- An oil drum has a level window: a glass strip clamped against the inside of its steel end plate. One spacer stands along each long side of the glass, between end plate and clamping frame.
- Two a transformer, 120 a year.
- The glass is 50 × 380 mm and 6 mm thick. A nitrile gasket, 4 mm thick when free, lies on each face and wants 10 to 25% squeeze.
- Measure from the glass's middle. M6 studs stand 33 mm to each side, at −165, −55, 55 and 165 mm along it. At its foot each stud has a collar 7 mm across and 2 mm high.
- Nuts on these studs draw the frame down, and must not be able to crush the glass.
- Oil or air at −10 to 85 °C all round.

Glass and gaskets are 4 + 6 + 4 = 14 mm thick when free. A rigid stop beside them has to end the nuts' travel a little short of that.

- **Height.** 12.7 mm square bar leaves (12.7 − 6)/2 = 3.35 mm for each gasket, a squeeze of 16%. The neighbouring inch sizes both fail: 9.53 mm would squeeze the rubber by more than half, and 15.88 mm would leave it loose.
- **Load path.** The studs pass through the bar, so any extra pull on the nuts goes straight through steel and not through the glass.
- **Width.** The same 12.7 mm leaves 1.65 mm between bar and glass.
- **Length.** 380 mm, so that the frame is backed along the whole glass.
- **Holes.** Four of 7.5 mm. They clear the studs' 7 mm collars, so the bar lies flat on the plate.

Mild steel bar is sawn, drilled in a jig and painted. The height comes straight from stock, without milling.

The part in FreeCAD (millimetres):

```python
"""Gauge spacer. The origin lies on its row of studs, 33 mm to the side of the glass's middle; z = 0 is the face on the end plate."""

import FreeCAD as App
import Part
from FreeCAD import Vector

T13 = 12.7
GLASS_L = 380
GAUGE_STUD_PITCH = 110
SPACER_HOLE = 7.5
SPACER_HOLES = [(0, (k - 1.5) * GAUGE_STUD_PITCH) for k in range(4)]
w = T13
h = GLASS_L
t = T13

result = Part.makeBox(w, h, t, Vector(-w / 2, -h / 2, 0))
for x, y in SPACER_HOLES:
    result = result.cut(Part.makeCylinder(SPACER_HOLE / 2, t + 2, Vector(x, y, -1)))

Part.show(result)
```
